Under a floor robot, a rubber roller 36 mm thick turns in a floating housing. This piece closes the housing from below, holds the roller in, and comes off by hand for cleaning.

Datum: floor under the robot's centre, front −y, mm.
- Roller: x −89 to 80, axis y −19, z 18. Its square end bushes, 4 long, have their undersides at z 11, centred at x −92.8 and 83.8.
- Housing: x −105 to 91, rim z 9, front edge y −40.5 with its top at z 16.6, rear edge y 21, but y 16.5 outside x −91 to 81. Its front corner at −x is cut off, from x −105, y −33.5 to x −92, y −40.5. A cross wall's rear face is at y 2.
- The roller's gearbox, on the housing's +x end, is to be covered too. It reaches out to x 104.5 and down to z 6.
- Ledges in its rear part at z 11.5, with edges at x −44.9 and 33.9, y 15 to 21.
- A rubber blade behind the roller has four studs, 8.4 × 5.4, at x −70, −29.5, 19 and 59.5, y 5.5.

Expect hair, grit, cable ends and thresholds. 200,000 a year.

The guard is a shallow ABS tray, 1.7 mm thick and 3.2 mm above the floor, moulded with its fastenings. Its front slopes up so that it rides over edges. The mouth is 2 mm longer than the roller and 29 mm wide, and four teeth on its front lip press down rug edges and cables that lie across. A loose cable end can still pass through the 28 mm gaps between them; the robot then stops the jammed roller, and the guard comes off to free it. Posts at both ends hold up the roller's bushes.

Two hooks go over the housing's front edge, and the guard swings shut about them. Two lugs come up behind the cross wall, so it can't slide forward off the hooks.

At the rear, two hairpin springs catch the ledges with 0.7 mm barbs. A single leg, 1.8 mm thick and about 10 mm long, would be strained by 3 × 1.8 × 0.7 / (2 × 9.7²) = 2%, near the limit of ABS. In a hairpin the second leg bends too and relieves it. Two fingers pinch the latches toward each other to open them.

Slots, slightly smaller than the studs, hold the blade.

A mouth just as long as the roller would leave no gap at the ends, where the roller can shift by 0.2 mm toward −x and 0.6 mm toward +x, and a front lip at y −31.6 would leave only 0.2 mm, so the fins would rub. The mouth therefore runs from x −90 to 81 and begins at y −32.4, which gives 1 mm at each end and 0.7 mm at the lip.

The model, in CadQuery:

```python
"""Roller guard."""

import math
import cadquery as cq

DRAFT = 0.6
ROLLER_Y = -19
ROLLER_D = 36
ROLLER_X = (-89, 80)
ROLLER_Z = ROLLER_D / 2
ROLLER_WALL_Y = 2
FRAME_X, FRAME_Y, FRAME_Z = (-105, 91), (-40.5, 21), (9, 16.6)
FRAME_STEP_X, FRAME_STEP = (-91, 81), 4.5  # its ends are shorter than its middle
GUARD_END, GUARD_Z, MOUTH_Y = 105, (3.2, 4.9), (-32.4, -3.3)
GUARD_TEETH, GUARD_STUDS, GUARD_LATCHES, GUARD_HOOKS = (-58, -22.5, 13.5, 49), (-70, -29.5, 19, 59.5), (-49.5, 38.5), (-40, 31)
LATCH_Y, LATCH_LEGS, LATCH_LEG, LATCH_TOP, LATCH_LEDGE, BARB = (16.4, 20.8), (4.7, 9.8), 1.8, 23, 11.5, 0.7  # the guard's hairpin latches; legs from the middle of their windows


def block(x0, x1, y0, y1, z0, z1, draft=0):
    """A rectangular block, true at z0, drawn to z1 and narrowing by the draft."""
    return (
        cq.Workplane("XY", origin=((x0 + x1) / 2, (y0 + y1) / 2, z0))
        .rect(abs(x1 - x0), abs(y1 - y0))
        .extrude(z1 - z0, taper=draft)
    )


def along_x(points, x0, x1):
    """A profile in y and z, drawn from x0 to x1."""
    return cq.Workplane("YZ", origin=(x0, 0, 0)).polyline(points).close().extrude(x1 - x0)


def rib_across(points, x0, x1, foot, tip):
    """A profile in y and z as a rib between x0 and x1, thinning from its foot to its tip."""
    return along_x(points, min(x0, x1) - 1, max(x0, x1) + 1).intersect(block(x0, x1, -200, 200, foot, tip, DRAFT))


BUSH, BUSH_X = 14, (ROLLER_X[0] - 5.8, ROLLER_X[1] + 1.8)  # each is 4 long
HOOK_WIDE, LATCH_WINDOW = 7, 9.7

(z0, z1), rim = GUARD_Z, FRAME_Z[0]
y0, y1 = FRAME_Y


def frame_block(x1, inset=0):
    """The frame's outline from the rim down to the guard's face."""
    (x0, _), (y0, y1), (right, left), i = FRAME_X, FRAME_Y, FRAME_STEP_X, inset
    step = y1 - FRAME_STEP - i
    whole = (
        cq.Sketch()
        .polygon([
            (x0 + i, y0 + 7 + i / 2), (x0 + 13 + i / 2, y0 + i), (x1 - i, y0 + i),
            (x1 - i, step), (x0 + i, step), (x0 + i, y0 + 7 + i / 2),
        ])
        .vertices(">X or >Y")
        .fillet(2)
        .reset()
    )
    middle = (
        cq.Sketch()
        .polygon([(right + i, 0), (left - i, 0), (left - i, y1 - i), (right + i, y1 - i), (right + i, 0)])
        .vertices(">Y")
        .fillet(1)
        .reset()
    )
    ends = cq.Workplane("XY", origin=(0, 0, rim)).placeSketch(whole).extrude(z0 - rim, taper=DRAFT)
    return ends.union(cq.Workplane("XY", origin=(0, 0, rim)).placeSketch(middle).extrude(z0 - rim, taper=DRAFT))


def side(g):
    return along_x(
        [(y0 - 2, rim + g * 0.6), (y0 + 7.5, z0 + g), (y1 - 6, z0 + g), (y1 + 2, z0 + 2.6 + g), (y1 + 2, 20), (y0 - 2, 20)],
        -120, 120,
    )


def window(x0, x1, y0, y1):
    """A cutter through the guard's face, true at the rim and widening downward by the draft."""
    x0, x1 = sorted((x0, x1))
    g = (rim - z0 + 1) * math.tan(math.radians(DRAFT))
    return block(x0 - g, x1 + g, y0 - g, y1 + g, z0 - 1, rim, DRAFT)


def ahead(*points):
    return [(y0 - d, z) for d, z in points]


def behind(*points):
    return [(ROLLER_WALL_Y + d, z) for d, z in points]


guard = frame_block(GUARD_END).intersect(side(0))
guard = guard.cut(frame_block(GUARD_END, 1.6).intersect(side(z1 - z0)))

# the mouth; the roller can shift endways by up to 0.6
guard = guard.cut(block(ROLLER_X[0] - 1, ROLLER_X[1] + 1, *MOUTH_Y, z0 - 1, rim).edges("|Z").fillet(1))

tooth = [(-36.5, 5.8), (-33, z0 - 1.3), (-29.8, z0 - 1.5), (-29.8, z0 - 0.4), (MOUTH_Y[0] - 0.1, z0 + 0.9)]
for x in GUARD_TEETH:
    guard = guard.union(along_x(tooth, x - 4, x + 4))

for x in BUSH_X:  # posts under the bushes
    guard = guard.union(block(x + 0.5, x + 3.5, ROLLER_Y - 4, ROLLER_Y + 4, z1 - 0.1, ROLLER_Z - BUSH / 2, DRAFT))

top = FRAME_Z[1] + 0.05
arm = ahead((-0.4, rim - 2), (1.1, rim - 2), (1.25, rim), (1.15, top + 1.5), (0.22, top + 1.5), (0.12, rim), (-0.4, rim))
hook = ahead((0.6, rim), (0.12, rim), (0.03, top), (-0.6, top), (-0.6, top + 0.8), (0.3, top + 1.5))
for x in GUARD_HOOKS:  # they are laid over the housing's front edge, and the guard is swung shut about them
    guard = (
        guard.union(rib_across(arm, x - HOOK_WIDE / 2 - 3, x + HOOK_WIDE / 2 + 3, rim - 2, top + 2))
        .cut(window(x - HOOK_WIDE / 2, x + HOOK_WIDE / 2, y0 - 0.12, y0 + 1.3))
        .union(along_x(hook, x - HOOK_WIDE / 2, x + HOOK_WIDE / 2))
    )

stop = behind((0.04, z1 - 0.1), (0.1, rim), (0.5, rim + 1.6), (1.9, rim + 1.6), (2.05, z1 - 0.1))
for x, s in zip(ROLLER_X, (-1, 1)):  # two lugs come up behind the roller's wall, so that the guard can't slide off its hooks
    guard = guard.union(rib_across(stop, x - s * 0.8, x + s * 3.4, z1 - 0.1, rim + 1.6))

(free, fixed), t, grip_top, barb = LATCH_LEGS, LATCH_LEG, rim - 0.3, LATCH_LEDGE + 0.05
profile = (
    cq.Sketch()
    .polygon([
        (free + 0.04, grip_top - 1), (free + t - 0.05, grip_top - 1),
        (free + t + 0.1, LATCH_TOP - t), (fixed - 0.1, LATCH_TOP - t),
        (fixed + 0.05, z1 + 0.5), (fixed + t + 0.1, z1 + 0.5),
        (fixed + t - 0.1, LATCH_TOP), (free + 0.15, LATCH_TOP),
        (free + 0.05, barb + 2.6), (free - 0.1 - BARB, barb + 0.4), (free - 0.1 - BARB, barb), (free, barb),
        (free + 0.04, grip_top - 1),
    ])
    .vertices(">>Y[-2]")
    .fillet(1.2)
    .reset()
    .vertices(">Y")
    .fillet(3)
    .reset()
)
hairpin = (
    cq.Workplane("XZ", origin=(0, 30, 0))
    .placeSketch(profile)
    .extrude(30)
    .intersect(block(-120, 120, *LATCH_Y, z1, LATCH_TOP, DRAFT))
)
for x in GUARD_LATCHES:
    way = -math.copysign(1, x)  # toward the middle of the guard
    latch = hairpin if way > 0 else hairpin.mirror("YZ")
    guard = (
        guard.cut(window(x - fixed, x + fixed, LATCH_WINDOW, y1 - 1.8))
        .cut(window(x + way * (free - 2.2), x + way * fixed, LATCH_WINDOW, y1 + 1))
        .union(latch.translate((x, 0, 0)))
        .union(block(x + way * (free + 0.03), x + way * (free + t - 0.04), LATCH_WINDOW + 1.2, LATCH_Y[1] - 0.04, grip_top, z0, DRAFT))
    )

for x in (FRAME_STEP_X[0] + 0.3, FRAME_STEP_X[1] - 0.3):  # seams beside the middle field
    guard = guard.cut(block(x - 0.3, x + 0.3, MOUTH_Y[1] + 1.4, y1 - 6, z0, z0 + 0.3))

guard = guard.cut(
    cq.Workplane("XY", origin=(0, 0, z0))
    .pushPoints([(x - math.copysign(14, x), 12) for x in GUARD_LATCHES])
    .circle(1.6 / 2)
    .extrude(0.3)
)

for x in GUARD_STUDS:
    guard = guard.cut(block(x - 4, x + 4, 3, 8, z0 - 0.5, z1 + 0.5).edges("|Z").fillet(1.8))

result = guard
```
